We need the outer housing round the blade of a robotic mower, 4,000 a year. It takes knocks from kerbs and feet with 7.5 kg moving at 0.4 m/s, in sun and wet grass. Datum: the ground under the rear axle; x to the rear, z up, mm.

It hangs under a flat floor at z 96, from screw points (−206, ±28) and (−103, ±53). Through that floor come a round collar, 87 diameter, at x −148 down to z 80, and a battery well, 144 wide, from x −91 rearward.

Inside it turns a height dial of radius 100 about x −148, which travels between z 21.5 and z 77, with marks that need a fixed pointer at the front. Rear wheels have radius 66 about z 66. Front casters sweep a radius of 63 about (−312, ±111), up to z 76. A screwdriver must pass upward at (−221, ±84), (−160, ±54) and (−80, ±94). A vent of 12 diameter hangs below the floor at (−226, 42). Grass must stand up again before the blade, and air must get in from above.

Knocks decide the material: polypropylene gives and springs back. Plain polypropylene turns brittle in the sun, so the grade must be UV-stabilised. A wall of 3.5 mm, open below, comes out of a two-plate mould.

The hem lies at z 37, with its nose at x −260. That leaves about 4 mm between the dial and the pointer, a rib 2.5 mm wide moulded inside the nose. The rib runs on up into the slope's wall, which its tip meets at z 69.4, and doesn't come through outside. If it stopped at z 63, up to 6.4 mm below the slope, its top would be a ledge 3.5 mm deep that locks the part on the mould's core. Above z 64 the walls slope in to the floor. The rear is cut away upright below the axle's height and on a radius of 70 mm above it, at least 4 mm off the wheels.

Teeth 5.5 mm wide and 7 mm long hang from the hem at a pitch of 10 mm and comb the grass upright. Six slots on each side, 6 to 7 mm wide, let air in through the slope. They run vertically, so blades of the mould's cavity form them without slides. The screwdriver's holes are 10 mm at the top. Openings for the collar, the well and the vent let the top lie flat against the floor.

The model, in build123d:

```python
"""Skirt."""

import functools
import math
from build123d import *

DRAFT, PIN_DRAFT = 1.0, 0.5
SHELL, WALL, THIN = 3.5, 3.0, 2.5  # the body's shells, the other mouldings and the small ones
CLEAR_D = 3.9
AXLE_Z = 66  # also the drive wheel's radius
HALF_WIDTH = 148
BLADE_X = -148
TUB_FLOOR = 96
KEEL_Y = 72
WELL_X, WELL_FLOOR = -91, 84  # battery well
LID_SCREWS = [(-221, 84, 172), (-160, 54, 178), (-80, 94, 193), (46.5, 96, 169)]  # x, y of the screws that the driver reaches, and a height that is not used here
SKIRT_SCREWS = [(-206, 28), (-103, 53)]
VENT_X, VENT_Y, VENT_D = -226, 42, 8
SKIRT_PLAN = [(-260, 26, 60), (-247, 73, 40), (-194, 125, 22), (-118, 133, 100), (-50, 141, 4)]
SKIRT_HEM, SKIRT_KNEE, SKIRT_END = 37, 64, -70
SKIRT_SLOPE = [  # height, half plan
    (73, [(-254, 25, 55), (-241, 69, 36), (-190, 118, 20), (-118, 128, 100), (-50, 137, 4)]),
    (87, [(-246, 23, 45), (-230, 56, 28), (-186, 80, 18), (-118, 102, 100), (-50, 127, 4)]),
    (TUB_FLOOR, [(-238, 21, 35), (-220, 44, 20), (-182, 54, 16), (-118, 72, 100), (-50, 120, 4)])]
SLOTS, SLOT_W = [((-203, 86), (-184, 113)), ((-187, 70), (-160, 119)), ((-165, 73), (-138, 122)), ((-146, 77), (-120, 124)), ((-127, 82), (-103, 124)), ((-104, 93), (-87, 123))], 6.5
TOOTH_PITCH, TOOTH_W, TOOTH_H = 10, 5.5, 7
ACCESS_D = 9  # the driver's way to the lid screws
CUP_SEAL_D = 80
CUT = Mode.SUBTRACT


def lean(height, angle=DRAFT):
    return height * math.tan(math.radians(angle))


def both(half):
    """The whole plan of a half plan."""
    return [(x, -y, r) for x, y, r in half] + half[::-1]


def oblong(x, y, length, width, r):
    return [(x + a * length / 2, y + b * width / 2, r) for a, b in ((-1, -1), (1, -1), (1, 1), (-1, 1))]


def bends(plan):
    """For each corner: its place, its radius, the ways in and out, the angle it turns by, and the bisector to the left."""
    spots = [Vector(x, y) for x, y, _ in plan]
    for k, (here, (_, _, r)) in enumerate(zip(spots, plan)):
        a, b = (here - spots[k - 1]).normalized(), (spots[(k + 1) % len(spots)] - here).normalized()
        yield here, r, a, b, math.atan2(a.cross(b).Z, a.dot(b)), Vector(-a.Y - b.Y, a.X + b.X).normalized()


def drawn_in(plan, inset):
    """The plan that lies inset inside this one."""
    hand, corners = math.copysign(1, sum(turn for *_, turn, _ in bends(plan))), []
    for here, r, _, _, turn, left in bends(plan):
        tip = here + left * (hand * inset / math.cos(turn / 2))
        corners.append((tip.X, tip.Y, max(r - inset * hand * math.copysign(1, turn), 0.5) if r else 0))
    return corners


def outline(plan, inset=0.0, z=0.0, plane=Plane.XY):
    """Sketch of a plan with rounded corners, drawn in by inset, at height z over the plane."""
    corners = []
    for here, r, a, b, turn, left in bends(drawn_in(plan, inset)):
        tip, run = here + Vector(0, 0, z), r * abs(math.tan(turn / 2))
        corners.append((tip - a * run, tip + left * math.copysign(r / math.cos(turn / 2) - r, turn), tip + b * run, r))
    edges = []
    for (start, middle, end, r), following in zip(corners, corners[1:] + corners[:1]):
        assert (following[0] - end).dot(following[1] - middle) > 0, f"corner radii overlap at {end}"
        edges += [Edge.make_three_point_arc(start, middle, end)] if r else []
        edges.append(Edge.make_line(end, following[0]))
    return plane.location * Face(Wire(edges))


def stack(sketches):
    """A body with straight flanks from sketch to sketch."""
    with BuildPart() as body:
        loft(sketches, ruled=True)
    return body.part


def drafted(plan, start, end, inset=0.0, angle=DRAFT, edge=0.0, plane=Plane.XY):
    """A plan extruded from start to end, narrowing by the draft; edge rounds its far rim."""
    way, far = math.copysign(1, end - start), inset + lean(abs(end - start), angle)
    rim = [(far + edge * (1 - math.cos(t)), end - way * edge * (1 - math.sin(t))) for t in (k * math.pi / 6 for k in range(4))] if edge else [(far, end)]
    return stack([outline(plan, i, z, plane) for i, z in [(inset, start), *rim]])


def turned(profile):
    """A profile of (radius, z) or (radius, z, corner radius) revolved about z."""
    with BuildPart() as body:
        revolve(outline([(*p, 0)[:3] for p in profile], plane=Plane.XZ), axis=Axis.Z)
    return body.part


def peg(d, start, end, angle=DRAFT):
    """A round boss or core pin of diameter d at start, narrowing toward end."""
    return turned([(0, start), (d / 2, start), (d / 2 - lean(abs(end - start), angle), end), (0, end)])


def across(plan, half, inset=0.0):
    """A side view in x and z, extruded to both sides."""
    with BuildPart() as body:
        extrude(outline(plan, inset, plane=Plane.XZ), amount=half, both=True)
    return body.part


def pairs(spots):
    """Each place on the left and on the right."""
    return [(x, s * y, *rest) for x, y, *rest in spots for s in (-1, 1)]


def skirt_body(inset, hem=SKIRT_HEM):
    """The blade chamber's form."""
    levels = [outline(both(SKIRT_PLAN), inset + lean(hem - SKIRT_HEM, 2), hem), outline(both(SKIRT_PLAN), inset + lean(SKIRT_KNEE - SKIRT_HEM, 2), SKIRT_KNEE - 0.3 * inset)]
    levels += [outline(both(plan), inset * inward, z - inset * down) for (z, plan), (inward, down) in zip(SKIRT_SLOPE, ((0.7, 0.8), (0.45, 0.95), (0.3, 1)))]
    return stack(levels)


@functools.cache
def skirt_openings():
    with BuildPart() as openings:
        for side in (-1, 1):
            for (x0, y0), (x1, y1) in SLOTS:
                with Locations(Location(((x0 + x1) / 2, side * (y0 + y1) / 2), math.degrees(math.atan2(side * (y1 - y0), x1 - x0)))):
                    add(drafted(oblong(0, 0, math.hypot(x1 - x0, y1 - y0) + SLOT_W, SLOT_W, 2.8), TUB_FLOOR + 1, SKIRT_KNEE + 2, -0.3))
        with Locations(*[(x, y) for x, y, _ in pairs(LID_SCREWS) if x < SKIRT_END]):
            add(peg(ACCESS_D + 1, TUB_FLOOR + 1, SKIRT_KNEE - 4))
    return openings.part


@functools.cache
def make_skirt():
    with BuildPart() as room:
        add(skirt_body(SHELL, SKIRT_HEM - 1))
        add(drafted(oblong(SKIRT_PLAN[0][0] + SHELL + 1.5, 0, 6, THIN, 0), SKIRT_KNEE + 7, SKIRT_HEM + 1, angle=PIN_DRAFT), mode=CUT)  # leaves the pointer for the height dial's marks, which ends in the slope's wall and so frees the core
    with BuildPart() as skirt:
        add(skirt_body(0))
        add(room.part, mode=CUT)
        clear = -SKIRT_END
        add(across([(SKIRT_END - 1.5, 0, 0), (90, 0, 0), (90, AXLE_Z + clear, 0), (SKIRT_END + 1.5, AXLE_Z + clear, clear)], HALF_WIDTH), mode=CUT)  # clears the wheels
        add(drafted(oblong(WELL_X + 48, 0, 100, 2 * KEEL_Y + 2, 4), WELL_FLOOR, TUB_FLOOR + 1), mode=CUT)
        with Locations((BLADE_X, 0)):
            add(peg(CUP_SEAL_D + 2 * WALL + 1.8, WELL_FLOOR, TUB_FLOOR + 1), mode=CUT)
        add(skirt_openings(), mode=CUT)
        with Locations(*pairs(SKIRT_SCREWS)):
            add(peg(CLEAR_D + 0.2, TUB_FLOOR - 2 * WALL, TUB_FLOOR + 1), mode=CUT)
        with Locations((VENT_X, VENT_Y)):
            add(peg(VENT_D + 8, WELL_FLOOR - 6, TUB_FLOOR + 1), mode=CUT)
        hem = outline(both(SKIRT_PLAN), SHELL / 2, SKIRT_HEM).outer_wire()
        nose = hem.param_at_point((SKIRT_PLAN[0][0] + SHELL / 2, 0, SKIRT_HEM))
        spots = [(nose + k * TOOTH_PITCH / hem.length) % 1 for k in range(-27, 28)]
        places = [Plane(hem @ u, x_dir=hem % u, z_dir=(0, 0, 1)) for u in spots if (hem @ u).X < SKIRT_END - TOOTH_W / 2]
        with Locations(*places):  # the comb that lifts the grass
            add(drafted(oblong(0, 0, TOOTH_W, SHELL - 0.5, 0), 0, -TOOTH_H, angle=3))
    return skirt.part


result = make_skirt()
```
